The cast-iron foot of a robot has a cable box with a lid on top, and the joint must keep out water to IP67. You design the seal. The lid is flat steel, 8 mm thick, 170 × 196 mm with 10 mm corners. The opening below it is 123 × 149 mm with 13.5 mm corners, on the same centre. Four M5 screws hold the lid, 74 mm and 87 mm from that centre. Both faces are flat. Reducer grease and oily metal dust will get on the seal, and service staff will lift the lid now and then, so it should come away whole and go back. 200 a year.

IP67 on two flat faces, with grease about: I use a flat frame of nitrile rubber, which stands mineral grease. It is laser-cut from 1 mm sheet, so there is no mould to pay for.

The frame follows its neighbours. The outside is the lid's, 170 × 196 mm with 10 mm corners, so the edge shows at once if it has slipped. The inside is 124 × 150 mm, 0.5 mm back from the opening's edge. That gives a land 23 mm wide all round, and the screws pass through the land, which keeps the frame from slipping.

The eight holes are 5.5 mm, clear of the M5 threads, with 8 mm of rubber left outside each. The sealing path along the inner side of the holes stays unbroken.

Tightened, the sheet should go from 1 mm to 0.85 mm, a squeeze of 15%. Thin sheet keeps the lid from rocking and has little edge for water to push on.

Four corner screws can't give that squeeze all along the sides. Even if the rubber slides freely, at a modulus of about 5 MPa it pushes back with 0.75 MPa, or 17 N per mm of side. Over the 174 mm between corner screws that would bow the 8 mm lid by 0.27 mm, more than the whole squeeze of 0.15 mm. So the frame has four more holes, one in the middle of each side, 74 mm or 87 mm from the centre. Half the span cuts the bow to a sixteenth, under 0.02 mm.

Rubber that grips the faces pushes back harder, so the frame goes in with a smear of silicone grease on both sides, which also helps it come away whole. At four times the push the bow would be 0.07 mm, still under half the squeeze.

I ask the designers of lid and foot for the four M5 screws to match: 5.5 mm holes in the lid, and blind threads 9 mm deep in the foot. Without them the joint won't hold IP67.

The model, in CadQuery:

```python
"""Lid gasket."""

import cadquery as cq


def grid(xs, ys):
    return [(x, y) for x in xs for y in ys]


def corners(x, y):
    return grid((-x, x), (-y, y))


CLEAR = {5: 5.5}  # clearance holes ISO 273
GASKET = 1  # thickness, free
LID_SIZE = (170, 196)
LID_WINDOW = (124, 150)
LID_SCREWS = [*corners(74, 87), *grid((-74, 74), [0]), *grid([0], (-87, 87))]  # those amid the sides keep the lid from bowing
LID_SCREW_M = 5


def panel(width, height, radius):
    return cq.Workplane("XY").rect(width, height).extrude(GASKET).edges("|Z").fillet(radius)


result = (
    panel(*LID_SIZE, 10)
    .cut(panel(*LID_WINDOW, 14))
    .cut(cq.Workplane("XY").pushPoints(LID_SCREWS).circle(CLEAR[LID_SCREW_M] / 2).extrude(GASKET))
)
```
